Rear housing of a mains-powered controller that sits in a cabinet door. The datum is the back of its front frame, with depth measured rearward and x, y from the middle.

- It continues the front frame's 137 mm square sleeve from depth 10, and must pass a 138 mm square cutout.
- A 128 mm square board has its rear face at depth 30.2. M3 screws from behind hold it at x, y = ±58.
- Tall parts, up to 22 high, stand on the board within y = ±41.
- Two rows of plugs, each 61 × 11, enter from behind at y = ±54.
- Two 3.5 × 13 mm tapping screws at x = ±58, y = 0 pull the case rearward against a bracket 2 mm thick, whose near face is at depth 61.
- Air at 55 °C; the electronics give off heat.
- Flame class V0.
- 120 a year.

Only the middle band of the board carries tall parts, while the plugs want to be close to it. So the back is stepped: a hump within y = ±45 reaches depth 58, and the shoulders above and below stop at 38. Each shoulder has a 62 × 12 mm opening for its plugs.

PC-ABS V0 gives the flame class and stands the warmth. At 120 a year a mould is hard to earn, so every feature points the same way and it opens without slides. Walls are 2 mm with 1° of draft.

Four hollow posts, 7 mm across at their tips, rise from the shoulders to the board. Two longer bosses in the hump take the tapping screws in 2.6 mm pilots, 12 mm deep, so that the screws don't bottom as they draw the case back. These bosses reach forward to depth 44.5, which leaves 14.3 mm behind the board: a part 22 mm high in front of one would strike it by 7.7 mm. A shorter boss wouldn't cure it, for the screw's own tip reaches depth 50 and such a part 52.2. So the board's designer is asked to keep parts over 13 mm high out of a 12 mm circle round each of x = ±58, y = 0. That leaves 1.3 mm in front of each boss and over 2 mm round it, and takes about 2% of the tall parts' band.

Nine upright slots, 2 × 50 mm, let heat out of the hump and are too narrow for a finger.

The model, in build123d:

```python
"""Controller case. z = 0 is the back of the front frame and z points forward, so depth is -z."""

import math
from build123d import *

DRAFT = 1
ROOT_R = 0.8
CASE = 137
CASE_WALL = 2
CASE_SPLIT = 10
CASE_STEP = 38
CASE_DEPTH = 58
CASE_HUMP = 90
BOARD_T = 1.6
BOARD_HOLES = 116
BOARD_GAP = 15
DISPLAY_BOARD_Z = -12
RELAY_BOARD_Z = DISPLAY_BOARD_Z - BOARD_T - BOARD_GAP
HEADER_Y, CLAMP_X = 54, 58  # plug rows and clamp screws on the back
CLAMP_PILOT = 12
CLEAR = {3: 3.4, 3.5: 4, 4: 4.5, 4.2: 4.8, 5: 5.5, 6: 6.6, 8: 9, 10: 11, 12: 13}
UP = (Align.CENTER, Align.CENTER, Align.MIN)
CUT = Mode.SUBTRACT


def about(size, middle=0):
    return middle - size / 2, middle + size / 2


def pad(w, h, r, zs, mode=Mode.ADD, at=((0, 0),)):
    """A rectangle with round corners, extruded between two z."""
    with BuildSketch(Plane.XY.offset(min(zs))) as outline:
        with Locations(*at):
            RectangleRounded(w, h, r)
    extrude(outline.sketch, abs(zs[1] - zs[0]), mode=mode)


def pointing(zs, at):
    return Locations(*[Location((x, y, zs[0]), (180 * (zs[1] < zs[0]), 0, 0)) for x, y in at])


def drafted_pad(w, h, r, zs, mode=Mode.ADD, at=((0, 0),), angle=DRAFT):
    """A pad of that size at the first z, narrowing toward the second."""
    with BuildSketch(mode=Mode.PRIVATE) as outline:
        RectangleRounded(w, h, r) if r else Rectangle(w, h)
    body = extrude(outline.sketch, abs(zs[1] - zs[0]), taper=angle, mode=Mode.PRIVATE)
    with pointing(zs, at):
        add(body, mode=mode)


def drafted_boss(d, zs, at=((0, 0),), mode=Mode.ADD):
    """A boss of that diameter at the second z, widening toward the first."""
    height = abs(zs[1] - zs[0])
    with pointing(zs, at):
        Cone(d / 2 + height * math.tan(math.radians(DRAFT)), d / 2, height, align=UP, mode=mode)


def roots(part, *heights):
    """The edges where walls, ribs and bosses rise from the floors at these heights."""
    floors = [(face, set(face.edges())) for z in heights for face in part.faces().filter_by(Plane.XY).filter_by_position(Axis.Z, *about(0.01, z))]
    return [edge for floor, rim in floors for wall in part.faces() if (wall.center() - floor.center()).dot(floor.normal_at()) > 0.01
            for edge in wall.edges() if edge in rim]


def edges_between(part, zs):
    return part.edges().filter_by_position(Axis.Z, min(zs), max(zs))


def corners(w, h=None, middle=(0, 0)):
    return [(middle[0] + i * w / 2, middle[1] + j * (h or w) / 2) for i in (-1, 1) for j in (-1, 1)]


def case_body(inset):
    with BuildPart() as p:
        drafted_pad(CASE - 2 * inset, CASE - 2 * inset, 4 - inset, (-CASE_SPLIT, inset - CASE_DEPTH))
        drafted_pad(2 * CASE, CASE, 0, (-CASE_DEPTH, inset - CASE_STEP), CUT, [(0, y) for y in about(CASE + CASE_HUMP - 2 * inset)])
        fillet(roots(p, inset - CASE_STEP), ROOT_R + inset)
        fillet(edges_between(p, (-CASE_DEPTH - 1, CASE_WALL + 1 - CASE_STEP)), ROOT_R + CASE_WALL - inset)
    return p.part


clamps, posts = [(x, 0) for x in about(2 * CLAMP_X)], corners(BOARD_HOLES)
with BuildPart() as p:
    add(case_body(0))
    add(case_body(CASE_WALL), mode=CUT)
    pad(62, 12, 1, (-CASE_STEP, CASE_WALL - CASE_STEP), CUT, [(0, y) for y in about(2 * HEADER_Y)])
    pad(2, 50, 0.9, (-CASE_DEPTH, CASE_WALL - CASE_DEPTH), CUT, [(8 * k, 0) for k in range(-4, 5)])
    drafted_boss(7, (CASE_WALL - CASE_STEP, RELAY_BOARD_Z - BOARD_T), posts)
    drafted_boss(CLEAR[3], (RELAY_BOARD_Z - BOARD_T, -CASE_STEP), posts, CUT)
    drafted_boss(7, (CASE_WALL - CASE_DEPTH, CLAMP_PILOT + 1.5 - CASE_DEPTH), clamps)  # the board's parts over 13 high stay 6 clear of these axes
    fillet([e for e in roots(p, CASE_WALL - CASE_STEP, CASE_WALL - CASE_DEPTH) if e.is_closed], ROOT_R)
    drafted_boss(2.6, (-CASE_DEPTH, CLAMP_PILOT - CASE_DEPTH), clamps, CUT)

result = p.part
```
